A robot vacuum cleaner is emptied from above, and this lid covers its dust bin. Heights are from the floor, positions from the body's centre, in mm.

- It lies in a round seat 184.6 across, whose deck is at z 53.5 near the edge; the surrounding ring ends at z 56.
- It holds the bin down: the bin's flat top is at z 53, within x ±68 and y -39 to 82. Foam gaskets under the bin push it up with about 4 N, centred 32 behind the body's centre.
- The shell has two windows, 3.4 x 14.6, centred at x ±83.3, y 0. Their undersides, at z 32, can be gripped along the outer edge, x ±85.
- 55 ahead of the centre the deck steps down, leaving 4.5 of room under the front edge. A finger's press there, about 20 N, must open the lid.
- It stays shut with the robot upside down and a 0.2 kg bin behind it.
- It should fit either way round.
- Nothing above z 65; 30,000 a year.

A press at the front must lift the rear, so the lid has to be stiff, held near its middle, and free to tip over the step. I mould it in ABS as a shallow dome, 2.4 mm thick, rising 4 mm over its 184 mm.

Two hooks hang from the centreline at the sides. Being symmetrical, the lid fits either way round. Each arm is 9 mm wide and 2 mm thick, with 19.5 mm free down to the ledge and a barb of 0.8 mm. Bending it out of the way strains it by 1.5 x 2 x 0.8 / 19.5² = 0.6 %, which ABS takes again and again. The barb's sloped face, which falls 2 mm per mm outward, lets go when the lid tips. Each arm takes about 3.8 N to bend aside. At a friction of 0.6, which is usual where ABS rubs on ABS, as on this shell, I estimate a hold of 2 x 3.8 x (1 + 2 x 0.6) / (2 - 0.6) = 12 N for the two. Upside down, the gaskets' lever about the step turns their 4 N into 4 x 87 / 55 = 6 N at the hooks; with 2 N from the bin and 1 N from the lid that makes 9 N, and the lid stays shut.

The press at the front edge is 55 / 37 of the hold: 12 x 55 / 37 = 18 N, so a finger's 20 N opens the lid. Arms 12 mm wide would take 5 N each to bend aside, and the press would be 23 N. If their barbs also fell only 0.6 mm per mm, it would be 25 N without friction and about 60 N at a friction of 0.3, and near 0.6 the barbs would lock. The steep face makes the barb taller, so its tip reaches 3.5 mm below the ledge to leave room for the lead-in. By these sums the lid both stays shut and opens at a friction between 0.43 and 0.67. Friction varies, so the press that opens the lid is to be tested, and so is the hold upside down. A slide on each side of the mould frees the barbs.

An oval frame of 1.3 mm ribs with cross ribs stiffens the dome. Its lower edge is at z 53, where it rests on the bin.

CAD program (build123d, mm):

```python
"""Lid."""

from math import asin, degrees, sqrt
from build123d import *

ADD, CUT, TRIM = Mode.ADD, Mode.SUBTRACT, Mode.INTERSECT
ORIGIN = [(0, 0)]


def pair(*spots):
    """Each place, and its twin on the other side."""
    return [(side * x, y) for x, y in spots for side in (1, -1)]


DRAFT = 1
FINE_DRAFT = 0.6
WALL = 2
BARB = 0.7
BARB_L = 3.5
RAMP = 0.8
HEIGHT = 60
LID_R = 92
LID_SAG = 4
DOME_R = (LID_R**2 + LID_SAG**2) / (2 * LID_SAG)
LID_WALL = 2.4
DECK_DROP = 2.6
HOOK_X, HOOK_W, HOOK, HOOK_BARB, HOOK_RAMP = 85, 9, 2, 0.8, 2  # so steep a barb lets go at a friction of 0.6 too
LID_RIB, LID_RIB_W, CROSS_RIB_YS, HOOK_RIB_Y = (64, 34), 1.3, (14, 23), 3.5
RECESS_Z = 32
BIN_WALL = 1.5
BIN_TOP = 51.5


def pad(sketch, root, tip, mode=ADD, draft=DRAFT, at=ORIGIN):
    """Extrudes an outline from the height root to the height tip, narrowing by its draft."""
    with BuildPart(mode=Mode.PRIVATE) as one:
        extrude(sketch, abs(tip - root), taper=draft)
        if tip < root:
            mirror(about=Plane.XY, mode=Mode.REPLACE)
    with Locations(*[(x, y, root) for x, y in at]):
        add(one.part, mode=mode)


def oblong(x0, x1, y0, y1, r=0, grow=0):
    with BuildSketch(mode=Mode.PRIVATE) as outline:
        with Locations(((x0 + x1) / 2, (y0 + y1) / 2)):
            Rectangle(abs(x1 - x0) + 2 * grow, abs(y1 - y0) + 2 * grow)
        if r:
            fillet(outline.vertices(), r)
    return outline.sketch


def block(w, l, root, tip, at=ORIGIN, mode=ADD, r=0, draft=DRAFT):
    pad(oblong(-w / 2, w / 2, -l / 2, l / 2, r), root, tip, mode, draft, at)


def prism(corners, plane, width, mode=ADD, twin=None):
    """Extrudes a polygon evenly to both sides of its plane; with twin, mirrored about that plane too."""
    with BuildPart(mode=Mode.PRIVATE) as one:
        with BuildSketch(plane):
            Polygon(*corners, align=None)
        extrude(amount=width / 2, both=True)
        if twin:
            mirror(about=twin)
    add(one.part, mode=mode)


def hook(x, thick, width, root, catch, inward=False, barb=BARB, ramp=RAMP):
    """A snap arm on each side, from the height root, with its face at x. Its barb meets the ledge at the height catch."""
    way, out = (1 if catch > root else -1), (-1 if inward else 1)
    pad(oblong(-thick / 2, thick / 2, -width / 2, width / 2), root, catch + way * BARB_L, draft=FINE_DRAFT, at=pair((x - out * thick / 2, 0)))
    corners = [(-0.5, -0.5 * ramp), (barb, barb * ramp), (barb, barb * ramp + 0.3), (-0.5, BARB_L)]
    prism([(x + out * u, catch + way * v) for u, v in corners], Plane.XZ, width - 1, twin=Plane.YZ)


def dome_z(r, drop=0):
    """Height of the lid's top, or of a sphere that lies drop below it."""
    return HEIGHT - DOME_R + sqrt((DOME_R - drop) ** 2 - r**2)


def domed(r, drop, rest, mode=ADD):
    """Revolves a section whose top is the dome, lowered by drop, out to r; rest are its other corners, back to the axis."""
    with BuildSketch(Plane.XZ) as section:
        with BuildLine():
            CenterArc((0, HEIGHT - DOME_R), DOME_R - drop, 90, -degrees(asin(r / (DOME_R - drop))))
            Polyline((r, dome_z(r, drop)), *rest, (0, dome_z(0, drop)))
        make_face()
    revolve(section.sketch, Axis.Z, mode=mode)


with BuildPart() as lid:
    rim = dome_z(LID_R - WALL, DECK_DROP)
    domed(LID_R - 0.05, 0, [(LID_R, rim), (0, rim)])
    fillet(lid.edges().sort_by(SortBy.LENGTH)[-2], 0.6)
    domed(LID_R - WALL, LID_WALL, [(LID_R - WALL + 0.1, rim - 1), (0, rim - 1)], CUT)
    foot, top, (x, y) = BIN_TOP + BIN_WALL, dome_z(LID_RIB[1], LID_WALL / 2), LID_RIB
    with BuildPart(mode=Mode.PRIVATE) as rib:
        pad(oblong(-x, x, -y, y, y - 4), top, foot, draft=FINE_DRAFT)
        with BuildPart(mode=Mode.PRIVATE) as bays:
            pad(oblong(-x, x, -y, y, y - 4 - LID_RIB_W, -LID_RIB_W), foot, top, draft=FINE_DRAFT)
            block(2 * HOOK_X, LID_RIB_W, top, foot, [(0, side * v) for v in CROSS_RIB_YS for side in (1, -1)], CUT, draft=FINE_DRAFT)
        add(bays.part, mode=CUT)
        block(2 * HOOK_X - HOOK, LID_RIB_W, top, foot, [(0, HOOK_RIB_Y), (0, -HOOK_RIB_Y)], draft=FINE_DRAFT)
        domed(LID_R - WALL, LID_WALL - 0.4, [(LID_R - WALL, foot - 1), (0, foot - 1)], TRIM)
    add(rib.part)
    block(HOOK + 1.1, HOOK_W + 0.6, dome_z(HOOK_X, 1), BIN_TOP, pair((HOOK_X - HOOK / 2 + 0.35, 0)))
    hook(HOOK_X - 0.05, HOOK, HOOK_W, BIN_TOP, RECESS_Z, barb=HOOK_BARB, ramp=HOOK_RAMP)

result = lid.part
```
